A camera carriage moves up and down, and a slotted light sensor must notice when it nears the bottom of its travel. Design the piece on the carriage that breaks the light. Datum: centre of the carriage's front face; seen from the front.

- Carriage: 66 mm square, with two M2.5 threads 20 mm below centre, at 25 and 30 mm to the right.
- Sensor: its slot is 4 mm wide, from 1.5 mm behind the carriage's face to 2.5 mm in front. Its arms stand 46 to 62 mm to the right of centre, with the light midway.
- With the carriage at the bottom, the slot reaches from 8 to 27 mm below centre, where it has a floor. It is open at the top.
- The camera's arm covers the face down to 13 mm below centre, out to 28 mm right, and down to 22 mm within 8 mm of the centre line.
- No touching at any point of the travel; no load but its own weight.
- 40 a year, indoors.

A flat strip is enough, since the carriage's face already lies within the sensor's slot. Of 1 mm stainless sheet, it runs through the middle of the 4 mm slot with 1.5 mm free on each side. It is opaque and needs no paint that could flake in front of the light. Laser cutting gives the outline and the holes in one step, and tumbling removes the burrs.

The strip is 12 mm high, from 14 to 26 mm below centre. That keeps 1 mm from the camera's arm above, and 1 mm from the slot's floor when the carriage is at the bottom.

It reaches 58 mm to the right, 4 mm past the light, so a small sideways error of the sensor doesn't matter. 25 mm of it stand free beyond the carriage.

Two screws, 5 mm apart, keep it from turning once they are tight. Their holes are 2.9 mm and their 4.5 mm heads just fit side by side.

Until then the holes' play of 0.4 mm lets the strip tilt by 0.4 / 5 = 0.08. Its end, 30.5 mm from the middle of the screws, can so sink 2.4 mm, and would strike the slot's floor. The screws must therefore be tightened with the carriage at the bottom and the strip's end resting on a 1 mm shim in the slot.

The part in build123d (millimetres):

```python
"""Flag. The origin is the centre of the carriage's front face; x runs down, y to the right and z to the front."""

from build123d import *

UP = (0, 0, 1)
CUT = Mode.SUBTRACT
METRIC = {2: (0.4, 2.4, 4.5), 2.5: (0.45, 2.9, 5), 3: (0.5, 3.4, 6), 4: (0.7, 4.5, 8), 5: (0.8, 5.5, 10), 6: (1, 6.6, 11)}  # pitch, clearance, counterbore


def grid(xs, ys):
    return [(x, y) for x in xs for y in ys]


FLAG_HOLES = grid((20,), (25, 30))


def facing(at, way):
    return Plane(origin=at, z_dir=way).location


def on(way, level, points):
    """Places on the face at that level, with their z along way."""
    k = [abs(v) for v in way].index(1)
    return [facing((*p[:k], level, *p[k:]), way) for p in points]


def block(x0, x1, y0, y1, z0, z1, radius=0, mode=Mode.ADD):
    with BuildSketch(Plane.XY.offset(z0)) as plan:
        with Locations(((x0 + x1) / 2, (y0 + y1) / 2)):
            RectangleRounded(abs(x1 - x0), abs(y1 - y0), radius) if radius else Rectangle(abs(x1 - x0), abs(y1 - y0))
    extrude(plan.sketch, z1 - z0, mode=mode)


def rods(d, places, length, mode=Mode.ADD):
    with Locations(*places):
        Cylinder(d / 2, length, align=(Align.CENTER, Align.CENTER, Align.MIN), mode=mode)


def holes(d, places, depth=15):
    rods(d, places, depth, CUT)


def cleared(size, places, depth=15, sink=0):
    holes(METRIC[size][1], places, depth)
    if sink:
        holes(METRIC[size][2], places, sink)


with BuildPart() as part:
    block(14, 26, 22.3, 58, 0, 1, 1)
    cleared(2.5, on(UP, 0, FLAG_HOLES))

result = part.part
```
